A 6 mm stainless tube hangs from a frame plate and carries a battery below, and four identical posts per instrument, twenty a year, tie things to it: two hold the tube to the frame, 20 mm apart, and two hold a circuit board to the tube. The tube's axis runs 11.5 mm in front of the mounting face, an M3 screw comes through that face and enters by up to 6 mm, and each post must slide along the tube until it is locked from the front. The tube is bent, to a radius of 28 mm above the posts and 55 mm below them, so each post passes a bend on its way. The battery group, about 0.25 kg hanging 0.25 m to the side, puts some 30 N sideways on each frame post.

A round post with a cross hole does this with one turned piece. I take 10 mm aluminium bar, 19.5 mm long, with an M3 thread from each end: the rear one for the mounting screw, the front one for a set screw that locks the tube.

The eye is 6.4 mm, so the post slides easily along the tube. It also passes the tighter bend, held square to the bend's plane: the eye's sides are 7.7 mm long there, and the curve takes 3.84² / (2 × 25) = 0.3 mm of the 0.4 mm play. The set screw then pushes the tube against the rear of the eye. For that reason the eye is drilled at 11.7 mm, 0.2 mm further out than the tube's final axis.

Behind the eye 8.5 mm of thread remains, more than the mounting screw needs. In front there are 4.6 mm for the set screw, and the walls beside the tube are 1.8 mm.

At the foot, 30 N × 11.5 mm = 345 N mm gives about 3.5 MPa in the 10 mm section. The eye is drilled before the threads, in a jig, so that all posts hold the tube at one distance.

The model, in build123d:

```python
"""Keel post."""

from collections import namedtuple
from build123d import *

EDGE = 0.3  # lead-in on both ends, outside and at the thread; the eye has none
Turned = namedtuple("Turned", "outside inside start", defaults=((), 0))  # (diameter, length) steps up the axis
KEEL_OUT = 11.5
KEEL_D = 6
KEEL_POST_D, KEEL_POST_L, KEEL_POST_EYE = 10, 19.5, 6.4


def step_points(steps, start, way):
    """(r, z) along the steps of an outside (way 1) or a bore (way -1), with ends and outer corners broken."""
    points, z = [], start
    for k, (d, length) in enumerate(steps):
        before = steps[k - 1][0] if k else None
        after = steps[k + 1][0] if k + 1 < len(steps) else None
        for other, at, into in ((before, z, 1), (after, z + length, -1)):
            broken = other is None or way > 0 and d - other >= 2.5 * EDGE
            corner = [(d / 2 - way * EDGE, at), (d / 2, at + into * EDGE)] if broken else [(d / 2, at)]
            points += corner[::into]
        z += length
    return points


def half_section(piece):
    outside = step_points(piece.outside, piece.start, 1)
    bottom, top = outside[0][1], outside[-1][1]
    inside = step_points(piece.inside, piece.start, -1) if piece.inside else [(0, bottom), (0, top)]
    with BuildSketch(Plane.XZ) as sketch:
        Polygon(*outside, *inside[::-1], align=None)
    return sketch.sketch


def facing(point, way):
    """A place on a face that looks that way."""
    return Location(Plane(origin=point, z_dir=way))


KEEL_POST = Turned([(KEEL_POST_D, KEEL_POST_L)], [(3, KEEL_POST_L)])
KEEL_POST_EYE_Z = KEEL_OUT + (KEEL_POST_EYE - KEEL_D) / 2

with BuildPart() as post:
    revolve(half_section(KEEL_POST), Axis.Z)
    with Locations(facing((0, 0, KEEL_POST_EYE_Z), (0, 1, 0))):
        Cylinder(KEEL_POST_EYE / 2, 2 * KEEL_POST_D, mode=Mode.SUBTRACT)

result = post.part
```
